Skeleton of a robot's left hand, 100 a year. Datum: middle of the wrist spigot's face; x toward the little finger, y toward the back, z toward the fingertips (mm).

- Spigot: M4 screws at x ±11, y 3; 3 mm dowels at x/y −12/10 and 6/9.5.
- Four finger units, knuckles at y 5, x/z −29.5/88, −11/91, 7.5/88, 26/80, fanned 5° and 2° toward the thumb, 0.5° and 2.5° away. Each has a spine 8 wide, its back 6 behind the knuckle, with M2.5 threads 15 and 38 below it. Spine and 12 wide actuator end 71 below the knuckle; the spine's foot is bevelled toward the back, and at the mouth of its bed ends 67.9 below.
- Thumb drive: seat at y −3; M3 screws at x −6.8 and −13.5, z 16; 2.5 mm dowels at x −5.5 and −16, z 11.5.
- Board and covers, M2, x/z: front 16.2/58, −1/32, 16.4/70, −1.4/71, 16/6, 1/6; back ±15.5/22.
- Load: 43 N at z 86.

Four fingers and a thumb must keep their places to each other, and the many small threads need a strong alloy. At 100 a year the frame is milled from 7075-T6.

Behind the fingers lies a plate 6 mm thick. Each spine sits in a bed 8.1 mm wide and 3.5 mm deep, milled at its finger's angle. The ribs between the beds take side load, and 2.5 mm of plate remains behind for countersunk M2.5 screws. The outer beds are open to the side.

At the wrist the plate joins a block 37 mm wide, whose front is the thumb drive's seat at y −3. The block's top is stepped to clear the actuators: 19.5 mm high on the thumb's side and 8 mm under the little finger.

The load tilts the hand with 43 N × 86 mm = 3.7 N m. In the worse direction the M4 screws work 6 mm from the block's edge, so each pulls 3.7 / 0.006 / 2 = 310 N. Dowels fix the angle on the spigot.

CAD program (CadQuery, mm):

```python
"""Left palm frame. The middle of the spigot's face, the brief's datum, lies at z = 14."""

import cadquery as cq

DOWEL_PLAY = 0.05
HANDS = {"left": -1, "right": 1}
ADAPTER = 14
FINGER_Y = 5
KNUCKLES = {"index": (29.5, 102, 5), "middle": (11, 105, 2), "ring": (-7.5, 102, -0.5), "little": (-26, 94, -2.5)}  # x, z, splay
FINGER_TAIL = -68
TONGUE = 8
SPINE, SPINE_SCREWS = 6, (-15, -38)
THUMB_AXIS = (27, -22)
GEARMOTOR_Z = 30
GEARMOTOR_BACK = 15
GEARMOTOR_SCREWS = (-20.2, -13.5)
FORK_WALL = 4
FORK_DOWELS = ((-21.5, -11), 4.5)
BLOCK, WAIST, PLATE, RIB = 37, 41, 2.5, 3.5
BLOCK_TOP = ((BLOCK / 2, 27.5), (16, 33.5), (3, 33.5), (0, 30.5, 3.2), (-15, 30.5), (-15, 22, 3.2), (-BLOCK / 2, 22))  # stepped round the actuators' tails
PLATE_Y, BLOCK_Y = FINGER_Y + SPINE, THUMB_AXIS[1] + GEARMOTOR_BACK + FORK_WALL
RIB_Y = PLATE_Y - RIB
FRAME_SCREWS, PALM_SCREWS, BACK_SCREWS = ((-11, 3), (11, 3)), ((-16, 20), (-1, 20)), ((-15.5, 36), (15.5, 36))
FRAME_DOWELS = ((-12, 10), (6, 9.5))
PALM_POSTS = ((-16.4, 84), (1.4, 85))
HAND_POSTS = ((-16.2, 72), (1, 46))
PITCHES = {2: 0.4, 3: 0.5, 4: 0.7}
CLEARANCE = {2.5: 2.9}

hand = HANDS["left"]


def place(x, y, z, axis=(1, 0, 0), angle=0):
    return cq.Location(cq.Vector(x, y, z), cq.Vector(*axis), angle)


def slab(corners, y, thickness):
    """A plate through corners (x, z), from y toward the back of the hand; a third number rounds that corner."""
    body = (
        cq.Workplane("XZ", origin=(0, y, 0))
        .polyline([(hand * c[0], c[1]) for c in corners])
        .close()
        .extrude(-thickness)
    )
    for x, z, *radius in corners:
        if radius:
            corner = cq.selectors.NearestToPointSelector((hand * x, y + thickness / 2, z))
            body = body.edges(corner).fillet(radius[0])
    return body


def bore(*corners):
    """Revolves corners (radius, z) about Z."""
    return cq.Workplane("XZ").polyline(corners).close().revolve(360, (0, 0, 0), (0, 1, 0)).val()


def tapped(m, depth):
    core, end = m - PITCHES[m], depth + 2 * PITCHES[m]
    return bore((0, 0.1), (m / 2, 0.1), (m / 2, -depth), (core / 2, -depth), (core / 2, -end), (0, -end - 0.3 * core))


def sunk(m, depth):
    """A hole for an ISO 10642 screw."""
    d, sink, end = CLEARANCE[m], 2.24 * m, depth + 0.5
    return bore((0, 0.1), (sink / 2 + 0.1, 0.1), (d / 2, (d - sink) / 2), (d / 2, -end), (0, -end - 0.3 * d))


def doweled(d, depth, tight=False):
    """Reamed for a dowel: tight in the piece that keeps it, a slip fit in the other."""
    d, end = d - 0.02 if tight else d + DOWEL_PLAY, depth + 0.5
    return bore((0, 0.1), (d / 2, 0.1), (d / 2, -end), (0, -end - 0.3 * d))


def knuckle_place(finger):
    x, z, splay = KNUCKLES[finger]
    return place(hand * x, FINGER_Y, z, (0, 1, 0), hand * splay)


def palm_side(spots):
    return [place(hand * x, BLOCK_Y, z, angle=90) for x, z in spots]


def back_side(spots):
    return [place(hand * x, PLATE_Y + PLATE, z, angle=-90) for x, z in spots]


def wrist_side(spots):
    return [place(x, y, ADAPTER, angle=180) for x, y in spots]


def finger_channel(finger):
    """The bed of a finger's bracket between the frame's ribs. The outer two are open to the side."""
    half = TONGUE / 2 + 0.05
    x0, x1 = sorted(hand * x for x in (-12 if finger == "little" else -half, 12 if finger == "index" else half))
    z0, z1 = FINGER_TAIL - 3.2, 4
    channel = (
        cq.Workplane("XY")
        .box(x1 - x0, SPINE, z1 - z0, centered=False)
        .translate((x0, 0, z0))
        .edges("|Y")
        .fillet(3)
    )
    return channel.val().moved(knuckle_place(finger))


# A ribbed plate behind the four finger brackets, on a block at the wrist
half = BLOCK / 2
outline = ((-half, ADAPTER), (half, ADAPTER), (half, WAIST, 6), (31, 58, 6), (33.5, 92, 3), (11, 96, 20), (-10, 91, 20), (-29.5, 84, 3), (-28, 52, 6), (-half, WAIST, 6))
frame = slab(outline, RIB_Y, RIB + PLATE)
for finger in KNUCKLES:
    frame = frame.cut(finger_channel(finger))
frame = frame.union(slab(((-half, ADAPTER), (half, ADAPTER), *BLOCK_TOP), BLOCK_Y, PLATE_Y - BLOCK_Y))

spine_screws = [knuckle_place(finger) * place(0, SPINE + PLATE, z, angle=-90) for finger in KNUCKLES for z in SPINE_SCREWS]
gearmotor_screws = [(THUMB_AXIS[0] + x, GEARMOTOR_Z) for x in GEARMOTOR_SCREWS]
fork_dowels = [(THUMB_AXIS[0] + x, GEARMOTOR_Z - FORK_DOWELS[1]) for x in FORK_DOWELS[0]]
for tool, places in (
    (sunk(2.5, PLATE), spine_screws),
    (tapped(2, 5.5), back_side(BACK_SCREWS)),
    (tapped(2, PLATE + RIB + 1), back_side(HAND_POSTS + PALM_POSTS)),
    (tapped(4, 9.5), wrist_side(FRAME_SCREWS)),
    (doweled(3, 4), wrist_side(FRAME_DOWELS)),
    (tapped(2, 5.5), palm_side(PALM_SCREWS)),
    (tapped(3, 9), palm_side(gearmotor_screws)),
    (doweled(2.5, 4.5, tight=True), palm_side(fork_dowels)),
):
    for spot in places:
        frame = frame.cut(tool.moved(spot))

result = frame
```
